In a robot's shoulder, the lower arm and a crank turn on the same axis, each held by a reducer on its outer side. Their inner ends need a common support: a pin fixed in the arm that carries the crank's ball bearing.

Measure from the arm hub's outer face, inward. The hub has a 100 mm bore, 35 mm deep, ending in a shoulder; beyond it a rough cast hole of 93 mm leads on. The reducer's spigot fills the bore's first 5 mm. The bearing, 55 × 100 × 21 mm, sits from 134 to 155 mm.

Allow 33 kN across the bearing, as if this joint took the crank's whole link pull. The pin must never work loose, since it cannot be reached once the shoulder is built. 200 a year.

The pin is a cantilever from the hub's shoulder to the bearing's middle, 109.5 mm, so 33 kN bends it with 3.6 kN m. A 66 mm shank has a section modulus of 28,200 mm³ and sees 128 MPa, which C45 carries without hardening. The shank also passes the rough 93 mm hole with 13.5 mm all round, and its end forms the bearing's shoulder.

The head is 100.07 mm across and 29 mm long. It is pressed in with 0.07 mm of interference against the bore's shoulder, and it stops 6 mm below the face, clear of the reducer's spigot.

Alone, this fit is too short to stay tight. About its middle, 124 mm from the bearing's, 33 kN tips the pin with 4.1 kN m. The interference gives some 50 MPa. At a friction of 0.12 that grips with 55 kN, which holds 2.6 kN m about the shoulder's edge, and the pressure itself takes 1.1 kN m before the fit opens at its ends: 3.7 kN m in all, 0.4 too little. A 64 mm head would do, but it needs a bore 70 mm deep in a hub thickened to 77 mm.

So the head is also clamped. A ring slides over the shank onto the inner face of the hub's wall, 42 mm from the outer face, and eight M8 × 50 screws of class 12.9 draw the head toward it. They pass the rough hole 2.5 mm from its edge. At 25 kN each they press the head on its shoulder with 200 kN. On a ring of contact 96 mm across, that keeps the shoulder closed all round up to 4.8 kN m, without any help from the fit. The shoulder bears 240 MPa, and the load adds 210 at one edge at most; ductile iron takes some 600 under a clamped face.

The ring is a new piece: C45, 67 mm inside, 120 mm outside and 30 mm thick. The arm's designer is asked to have the wall's inner face milled flat, 125 mm across, as the ring would rock on the rough casting. The screws get thread locker, and are tightened from the hub's open side before the bearing and the crank go on, as the bearing would cover them.

The journal is 55.01 mm and 22 mm long, a light press fit for the inner ring.

It is turned from bar, drilled and tapped, and head and journal are ground.

CAD program (CadQuery, mm):

```python
"""Hub pin. z runs inward, from head to journal; the arm hub's outer face lies at z = -122."""

import cadquery as cq

GEAR_OUT, GEAR_SPIGOT = 84, 100
PRESS = 0.07
K5 = 0.01
BEARING_BORE, BEARING_WIDTH = 55, 21
CHEEK_FACE = 206
HUB_FACE = CHEEK_FACE - GEAR_OUT
CRANK_HUB_IN = 12
HUB_PIN_SEAT, HUB_PIN_FIT = 35, 29  # the pin stops on the shoulder at the end of this seat
LEAD_IN = 0.8
TAP, TAP_PITCH, TAP_DRILL, TAP_DEPTH = 8, 1.25, 6.8, 18

pin = (
    cq.Workplane("XY", origin=(0, 0, HUB_PIN_SEAT - HUB_PIN_FIT - HUB_FACE))
    .circle((GEAR_SPIGOT + PRESS) / 2)
    .extrude(HUB_PIN_FIT)
    .edges("%CIRCLE")
    .chamfer(LEAD_IN)
    .faces(">Z")
    .workplane(origin=(0, 0, 0))
    .circle(66 / 2)
    .extrude(HUB_FACE + CRANK_HUB_IN - HUB_PIN_SEAT)
    .faces(">Z")
    .edges()
    .chamfer(LEAD_IN)
    .faces(">Z")
    .workplane(origin=(0, 0, 0))
    .circle((BEARING_BORE + K5) / 2)
    .extrude(BEARING_WIDTH + 1)
    .faces(">Z")
    .edges()
    .chamfer(LEAD_IN)
)

# Threads are plain, at the major diameter; blind ones end in the tap drill's point.
r = TAP_DRILL / 2
depth = TAP_DEPTH + 3 * TAP_PITCH
cutter = (
    cq.Workplane("XZ")
    .polyline([(0, 0), (TAP / 2, 0), (TAP / 2, -TAP_DEPTH), (r, -TAP_DEPTH), (r, -depth), (0, -depth - 0.6 * r)])
    .close()
    .revolve(360, (0, 0, 0), (0, 1, 0))
    .val()
)

# a clamp ring behind the hub's wall draws the head onto its shoulder
taps = (
    cq.Workplane("XY", origin=(0, 0, HUB_PIN_SEAT - HUB_FACE))
    .polarArray(80 / 2, 0, 360, 8)
    .eachpoint(lambda loc: cutter.moved(loc))
)

result = pin.cut(taps)
```
